- Foot of the stand that carries motor and spindle in a spin coater. Vibration would show in the coated film, so weight here is welcome.
- Datum: spindle axis (x right, y rearward) and the top of the sheet-metal floor on which the part lies; mm.
- From below, M5 screws come through the floor at x ±57, y −76 and 54.
- Above, two steel uprights 100 long stand at x ±40.5, their feet 11 above the floor. They are cut from 15 mm plate as rolled, which may be 16 thick, and have M5 threads 12 deep in their feet at y ±32.
- The motor, Ø57, hangs on the axis and ends 5.2 above the floor. Cooling air must rise past it from slots below.
- A power supply stands left of x −70.
- Load: 25 N sideways, turning at up to 8,500 rpm, 175 above the floor.
- 500 are needed a year.

Weight and stiffness count here more than strength: 25 N × 0.175 m is only 4.4 N m. I therefore use 12 mm S235 steel plate, 132 × 150 mm, which weighs about 1.5 kg. Outline and well are laser cut, the seats are milled, and the plate is zinc plated.

The motor's tail reaches 6.8 mm below the plate's top face, so it needs an opening. A well of 62 mm leaves 2.5 mm all round, through which the air rises.

The uprights stand in two milled grooves 1 mm deep, which give both feet flat seats at one height. They are 16.5 mm wide, so that plate at its upper limit of 16 mm still enters.

The uprights' screws come from below. Their heads lie in counterbores 10 mm wide and 5.5 mm deep, so a 5 mm high M5 head stays clear of the floor. The four holes for the floor's screws are tapped right through, so no nuts are needed inside the case.

The part in build123d (millimetres):

```python
"""Base plate. The supports stand in two shallow milled seats; air rises past the motor's tail through the well."""

from build123d import *

CLEAR = {3: 3.4, 4: 4.5, 5: 5.5}  # clearance holes
COUNTERBORE_D, COUNTERBORE_DEPTH = {4: 8, 5: 10}, {4: 6, 5: 5.5}
BASE_W, BASE_L, BASE_T = 132, 150, 12
BASE_AHEAD, BASE_CORNER, BASE_WELL = 11, 5, 62
BASE_SCREW_X, BASE_SCREW_Y = 57, 65
BASE_SCREW_AT = [(x, y - BASE_AHEAD) for x in (-BASE_SCREW_X, BASE_SCREW_X) for y in (-BASE_SCREW_Y, BASE_SCREW_Y)]
SUPPORT_T = 15
SUPPORT_X = 40.5
SUPPORT_SCREW_Y = (-32, 32)
SUPPORT_SCREW_AT = [(x, y) for x in (-SUPPORT_X, SUPPORT_X) for y in SUPPORT_SCREW_Y]
BASE_SEAT_W, BASE_SEAT = SUPPORT_T + 1.5, 1  # plate to EN 10029 is up to 1 over
DOWN = (Align.CENTER, Align.CENTER, Align.MAX)
FLIP = Rot(180, 0, 0)

with BuildPart() as base:
    with BuildSketch():
        with Locations((0, -BASE_AHEAD)):
            RectangleRounded(BASE_W, BASE_L, BASE_CORNER)
        Circle(BASE_WELL / 2, mode=Mode.SUBTRACT)
    extrude(amount=BASE_T)
    with Locations([(x, -BASE_AHEAD, BASE_T) for x in (-SUPPORT_X, SUPPORT_X)]):
        Box(BASE_SEAT_W, BASE_L, BASE_SEAT, align=DOWN, mode=Mode.SUBTRACT)
    with Locations(BASE_SCREW_AT):
        Hole(5 / 2)
    with Locations([Pos(*at) * FLIP for at in SUPPORT_SCREW_AT]):
        CounterBoreHole(CLEAR[5] / 2, COUNTERBORE_D[5] / 2, COUNTERBORE_DEPTH[5])

result = base.part
```
